At the top of a stacker's mast, one piece ties the uprights together and carries the sensors, 60 a year. From the uprights' front faces and the centreline: the uprights are 100 mm deep and 590 mm wide over their outer faces, the lift chains rise past 4 mm behind those front faces within ±91 mm and sway by 4 mm, a 30 mm square tube for a cable chain hangs 18 mm behind them at 135 mm left, and a scanner arm (two M8, ±25 mm) and a radio (M5, 107 and 193 mm right) have their screws 30 mm ahead of them, an aerial (M6, 100 mm left) 25 mm ahead. Near full lift the carriage rises past between the uprights, 8 mm behind their front faces at 219 to 239 mm on each side, and 58 mm behind them at the square tube. An M12 sensor looks back at the chains' crosshead on the centreline, and a sideways push of 1.2 kN acts at the top, 1,025 mm above the next tie.

The push bends the mast as a frame: 0.6 kN x 512 mm = 307 N m at each end of the head. A 25 mm S355 plate, 45 mm deep there, carries it with 65 MPa.

The plate lies ahead of the uprights, and two wings, 15 mm wide, lap 80 mm along their outer faces. So it can be welded on two sides of each, and it sets their distance.

A notch of ±95 mm lets chains and sheaves rise past. Its edge is 18 mm from the chains, ample for 4 mm of sway, and 31 mm of depth remains where the bending is small. Left of it a 44 mm wide pad reaches back to carry the square tube, with an M16 x 1.5 thread for its lead's connector. The carriage passes the plate's back edge with 8 mm, and the pad with 18 mm.

Laser cutting makes the outline. The threads for arm, radio and aerial are tapped, and a 12.5 mm hole is drilled through from the front for the sensor.

The part in OpenSCAD (millimetres):

```openscad
// Mast head. x runs backward, with the uprights' front faces at x = 610; y runs right from the centreline, and z up from the plate's underside.

$fn = 96;
eps = 0.1;

SIDES = [-1, 1];  // left, right
MAST_X = 610;
MAST_Y = 295;
HEAD_X = 565;
HEAD_Z = 1872;
HEAD_T = 25;
HEAD_WRAP = 15;
HEAD_CHAMFER = 12;
HEAD_NOTCH_X = 596;  // 18 mm clear of the chains, of which the laden mast's flex takes 4
HEAD_NOTCH_Y = 95;
STROKE_Z = HEAD_Z + 10;
HANGER_AT = [628, -135];
PUCK_AT = [585, -100];
RADIO = [580, 150, 60, 100, 28];  // on the mast head, a short coaxial lead from each aerial: x, y, width, length, height

ARM_FIX = [for (s = SIDES) [HEAD_X + 15, s * 25]];
// Two fixing holes on a narrow electrical unit
RADIO_FIX = [for (s = SIDES) [RADIO[0], RADIO[1] + s * (RADIO[3] / 2 - 7)]];

// A rectangle between two corners, with rounded corners.
module area(u0, v0, u1, v1, r) {
    translate([u0 + r, v0 + r])
        offset(r = r)
            square([u1 - u0 - 2 * r, v1 - v0 - 2 * r]);
}

// A polygon that is symmetric about the first axis, from its upper half.
module both_halves(points) {
    n = len(points);
    polygon(concat(points, [for (i = [n - 1 : -1 : 0]) [points[i][0], -points[i][1]]]));
}

module circles(points, d) {
    for (p = points)
        translate(p) circle(d = d);
}

module plate() {
    difference() {
        union() {
            both_halves([
                [HEAD_X, MAST_Y + HEAD_WRAP - HEAD_CHAMFER],
                [HEAD_X + HEAD_CHAMFER, MAST_Y + HEAD_WRAP],
                [MAST_X + 80, MAST_Y + HEAD_WRAP],
                [MAST_X + 80, MAST_Y],
                [MAST_X, MAST_Y]
            ]);
            area(MAST_X - 10, HANGER_AT[1] - 22, HANGER_AT[0] + 22, HANGER_AT[1] + 22, 5);
        }
        area(HEAD_NOTCH_X, -HEAD_NOTCH_Y, MAST_X + 20, HEAD_NOTCH_Y, 12);
        circles([HANGER_AT], 16);
        circles(ARM_FIX, 8);
        circles([PUCK_AT], 6);
        circles(RADIO_FIX, 5);
    }
}

difference() {
    linear_extrude(height = HEAD_T) plate();

    // stroke sensor
    translate([HEAD_X - eps, 0, STROKE_Z - HEAD_Z])
        rotate([0, 90, 0])
            cylinder(d = 12.5, h = HEAD_NOTCH_X - HEAD_X + 2 * eps);
}
```
